Room air for burning samples must reach a furnace chamber at up to 1000 °C through its insulated back, at 125 litres an hour on a natural draught of about 2 Pa. From the outer face of the chamber's 15 mm thick ceramic back wall, going rearward, the passage crosses a 20 mm hole in that wall, 16 mm of soft packing, a 16.3 mm hole in a 65 mm fibre slab to which the part is fixed, an 18 mm hole in a sheet bulkhead, and a 20 mm hole in the rear cover, whose outside lies 166.5 mm from the datum. The terminal space between bulkhead and cover must stay free of fumes; 3,600 a year.

One end sits at up to 1000 °C and the other in room air, so I choose cordierite, ceramic C410, which expands little and stands the difference. A plain tube can be extruded, cut and fired.

The fibre slab's hole sets the outside at 16 mm, and refractory cement holds the tube there. The wider holes at both ends leave 2 mm all round for firing scatter.

An 11 mm bore has 95 mm² of area. 125 litres an hour then flows at 0.37 m/s, and friction takes 32 × 0.000018 × 0.1765 × 0.37 / 0.011² = 0.3 Pa of the 2 Pa of draught, or more as the air warms. The wall is left 2.5 mm thick.

The length is 176.5 mm. The tube starts 10 mm inside the chamber's back wall, 5 mm short of the hot face, and ends level with the rear cover's outside, so the air never opens into the terminal space.

CAD program (CadQuery, mm):

```python
"""Inlet tube. Origin at its rear end, level with the rear cover's outside; z runs forward to the chamber.

The outer face of the chamber's back wall, the brief's datum, lies at z = 166.5.
"""

import cadquery as cq

DEPTH = 510
SHEET = 1.5
MUFFLE_Y = 45
MUFFLE_L = 300
MUFFLE_END = MUFFLE_Y + MUFFLE_L
TUBE_IN = 10
INLET_D, INLET_BORE, INLET_L = 16, 11, DEPTH + SHEET - MUFFLE_END + TUBE_IN  # from inside the chamber's back wall to the rear cover's outside

result = (
    cq.Workplane("XY")
    .circle(INLET_D / 2)
    .circle(INLET_BORE / 2)
    .extrude(INLET_L)
)
```
